Two servo motors sit in a bay in the side of a robot's cast aluminium forearm, and fitters reach them through a window. The window needs a removable cover.
- Window: 197 mm long and 114 high, but 126 high over its front 22 mm. Take X from its rear edge and Z from its middle.
- The milled face round it reaches from X −20 to 210 and Z ±67. A 7 mm step ends it at the front. M4 threads may be put anywhere on it.
- A 1 mm rubber gasket lies between.
- The forearm must pass a narrow hatch, so the cover may add no more than 8 mm, screw heads included.
- Coolant and swarf must stay out of the bay. There is no oil or pressure inside.
- 1,500 a year.

Nothing loads this cover but its gasket and a stray knock, so a flat sheet will do: 3 mm aluminium 5052-H32, laser-cut, with no tool to pay for. With the squeezed gasket and low button heads it adds about 6 mm.

It measures 225 × 133 mm, which overlaps the window by 9.5 mm along most of the sides, by only 3.5 mm at the higher front part, and stays 1 mm clear of the front step. Nine 4.5 mm holes take M4 screws. Six lie at Z ±61.5, in the middle of the narrow side lands, 84 mm apart; two at X 203 hold the front edge, and one at X −8, Z 0 holds the middle of the rear edge.

With screws only near its corners, 123 mm apart, the rear edge would not keep coolant out. Squeezed by 0.2 mm, the rubber pushes back with about 1 MPa, or 16 N per mm of this 16 mm land. Even if a strip of sheet 60 mm wide resists (I = 135 mm⁴), it would bow 16 × 123⁴ / (384 × 70,000 × 135) = 1.0 mm between the screws, five times the squeeze.

The ninth screw halves that stretch and cuts the bow to about 0.06 mm. The designers of the gasket and the forearm are asked for a 4.5 mm hole and an M4 thread to match. The forearm's wall is only about 7 mm thick there, so the thread opens into the bay, and its screw must be set with threadlocker to seal it. The longest free stretches of gasket are then the 84 mm ones along the sides. On their 9.5 mm land the same strip bows 9.5 × 84⁴ / (384 × 70,000 × 135) = 0.13 mm, two thirds of the squeeze, and with the 3.5 mm lands they are the place to look first in a splash test.

CAD program (CadQuery, mm):

```python
"""Forearm cover. X here is the brief's X plus 440, and Y is the brief's Z; the gasket lies against the face at Z 0."""

import cadquery as cq


def grid(us, vs):
    return [(u, v) for u in us for v in vs]


SHEET = 3
CLEAR = {4: 4.5}
SEAM = 655
WINDOW_START = 440
SIDE_SCREWS = grid((432, 516, 600), (-61.5, 61.5)) + grid([643], (-25, 25)) + [(432, 0)]  # the last keeps the rear edge from bowing off its gasket

start, end = WINDOW_START - 16, SEAM - 6

result = (
    cq.Workplane("XY", origin=(start, 0, 0))
    .box(end - start, 2 * 66.5, SHEET, centered=(False, True, False))
    .edges("|Z")
    .fillet(8)
    .faces(">Z")
    .workplane(origin=(0, 0, 0))
    .pushPoints(SIDE_SCREWS)
    .hole(CLEAR[4])
)
```
